What's needed is a reusable closure for the outlet of a dental paste syringe. It must keep blue light and air from the paste, come off with under 25 N in a damp glove, and not fall off in a drawer.

It fits a hard plastic nose. From the shoulder at its foot, the nose is 4.2 mm long, 6.7 mm across at the shoulder and tapers 1° a side to a flat end with a 4.8 mm hole. A ring 0.08 mm high goes round it, with its crest 1.6 mm from the shoulder and ramps 0.9 mm long on both sides. The barrel behind the shoulder is 9.8 mm across. A stub of paste may stand out of the hole.

There are 20 mm of free length in front of the shoulder. The closure is wiped with disinfectant and used for weeks. Make 1,000,000 a year.

A push-on cap suits one hand, and a soft material lets it stretch over the ring. It is black LDPE, injection moulded with a straight pull.

The seat follows the nose's taper 0.04 mm tight on the diameter, with a shallow groove for the ring. More squeeze would raise the pull-off force. I estimate about 13 N, to be tested, since the fit is no wider than moulding scatter. Inside, a ledge shuts on the nose's flat end, and the mouth stays 0.15 mm off the shoulder so that the ledge meets first. Beyond it is a room 5.4 mm wide for the stub of paste.

The body is 8.8 mm across with walls of about 1 mm or more, to stop light, and is 10 mm long with a rounded end. Two lengthwise ribs give the fingers a hold. A flange round the mouth, 13 mm over its ears, stands out past the barrel for a thumbnail to push on. It also takes the gate and the parting line.

The model, in CadQuery:

```python
"""Cap. Its mouth is at z = 0, 0.15 mm in front of the nose's shoulder, and its closed end is up."""

from math import radians, sqrt, tan
import cadquery as cq

DRAFT = 1
LEAD_IN = 0.2
SLOPE = tan(radians(DRAFT))
CAP_WINGS = (4.4, 5.8, 0.8, 5, 20)
FLANGE_WINGS = (5.65, 6.5, 0.8, 2, 8)
NOSE_D, NOSE_L = 6.7, 4.2  # the cap's seat, short so that little paste stays in it
RING_AT, RING_H, RING_RAMP = 1.6, 0.08, 0.9  # a ring on the nose holds the cap, and its ramps let go
FLANGE_T, FLANGE_EDGE = 1.25, 0.15
DOME = [(1, 1), (2.1, 0.99), (3.2, 0.98), (4.3, 0.97), (5.4, 0.96), (6.5, 0.94), (7.6, 0.9), (8.6, 0.82), (9.4, 0.68), (9.85, 0.51), (10, 0.33)]
CAP_GAP, CAP_TIGHT = 0.15, 0.04  # the soft wall stretches over the nose
CAP_DEPTH, ROOM_D, ROOF_D, ROOF_R = 8.6, 5.4, 4.2, 1


def winged(z, hub, reach, tip, dish, full):
    """A round hub with two wings, half a turn apart; a finger presses on the dished face of each."""
    ear = cq.Vector(reach - tip, 0)

    def tangents(r):
        x = ((hub + r) ** 2 - (tip + r) ** 2 + ear.x**2) / (2 * ear.x)
        centre = cq.Vector(x, sqrt((hub + r) ** 2 - x**2))
        return centre * (hub / (hub + r)), ear + (centre - ear) * (tip / (tip + r))

    (a, b), (d, c) = tangents(-full), tangents(dish)
    section = cq.Workplane("XY", origin=(0, 0, z)).moveTo(a.x, a.y)
    for side in (1, -1):
        section = (
            section.radiusArc(b * side, -full)
            .threePointArc((reach * side, 0), c * side)
            .radiusArc(d * side, dish)
            .radiusArc(a * -side, -hub)
        )
    return section.close()


def nose_outline(d, shoulder):
    """The side of the nose with its ring, from near the shoulder to the outlet."""
    rows = [(RING_AT - RING_RAMP, 0), (RING_AT, RING_H), (RING_AT + RING_RAMP, 0), (NOSE_L, 0)]
    return [(d / 2 - z * SLOPE + rise, shoulder + z) for z, rise in rows]


seat, ledge = NOSE_D - CAP_TIGHT, NOSE_L - CAP_GAP
sections = [winged(z, *(size * share for size in CAP_WINGS)).val() for z, share in DOME]
dome = cq.Workplane(obj=cq.Solid.makeLoft(sections))

# The flange's ears are dished on the other side
flange = (
    winged(0, *FLANGE_WINGS)
    .extrude(FLANGE_T, taper=DRAFT)
    .faces(">Z")
    .edges()
    .fillet(FLANGE_EDGE)
    .mirror("XZ")
)

# Taper seat, a ledge that shuts on the end of the nose, and room for a stub of paste
inside = (
    cq.Sketch()
    .polygon([
        (0, 0), (seat / 2 + LEAD_IN, 0), (seat / 2, LEAD_IN), *nose_outline(seat, -CAP_GAP), (ROOM_D / 2, ledge),
        (ROOF_D / 2, CAP_DEPTH), (0, CAP_DEPTH), (0, 0),
    ])
    .vertices(cq.selectors.NearestToPointSelector((ROOF_D / 2, CAP_DEPTH, 0)))
    .fillet(ROOF_R)
)
room = cq.Workplane("XZ").placeSketch(inside).revolve(360, (0, 0), (0, 1))

result = dome.union(flange).cut(room)
```
